Where a microwave guide passes through a cabinet's front wall, the ragged gap round it needs a neat frame on the outside. The wall is two panels of 1.5 mm sheet, one above the other, with a 2 mm seam that runs through the guide's opening, 144.2 × 101.3 mm; from the middle of this opening, M3 × 6 screws come through the sheet from inside at ±81 mm across and ±62 mm up. The frame is fitted first, and the guide's end flange, 138.2 × 95.3 mm, is then pushed through it from the front. It carries no load, it is in full view of the operator, and 100 are needed a year.

This is a trim frame that also ties the two panels together across their seam, with two screws in each. I laser-cut it from 5 mm 6061-T6, tap it and anodise it black.

Its window is 140.2 × 97.3 mm, which lets the flange through with 1 mm all round. That narrows the 3 mm gap in the sheet to 1 mm. The outside, 180 × 144 mm, laps the wall by 18 mm at the sides and 21 mm above and below, enough for the screws to stand 9 to 10 mm from the outer edges.

The screws come from inside, so no head shows. After 1.5 mm of sheet, an M3 × 6 has 4.5 mm left and ends 0.5 mm short of the front. In 3 mm plate it would stick out.

CAD program (CadQuery, mm):

```python
"""Guide collar."""

import cadquery as cq

COLLAR_W, COLLAR_H, COLLAR_T, COLLAR_SCREWS = 180, 144, 5, (162, 124)
WG_FLANGE = (138.2, 95.3)


def plate(w, h, r, t):
    return cq.Workplane("XY").rect(w, h).extrude(t).edges("|Z").fillet(r)


collar = (
    plate(COLLAR_W, COLLAR_H, 2, COLLAR_T)
    .cut(plate(WG_FLANGE[0] + 2, WG_FLANGE[1] + 2, 3, COLLAR_T))
    .cut(cq.Workplane("XY").rarray(*COLLAR_SCREWS, 2, 2).circle(3 / 2).extrude(COLLAR_T))  # M3
)

result = collar
```
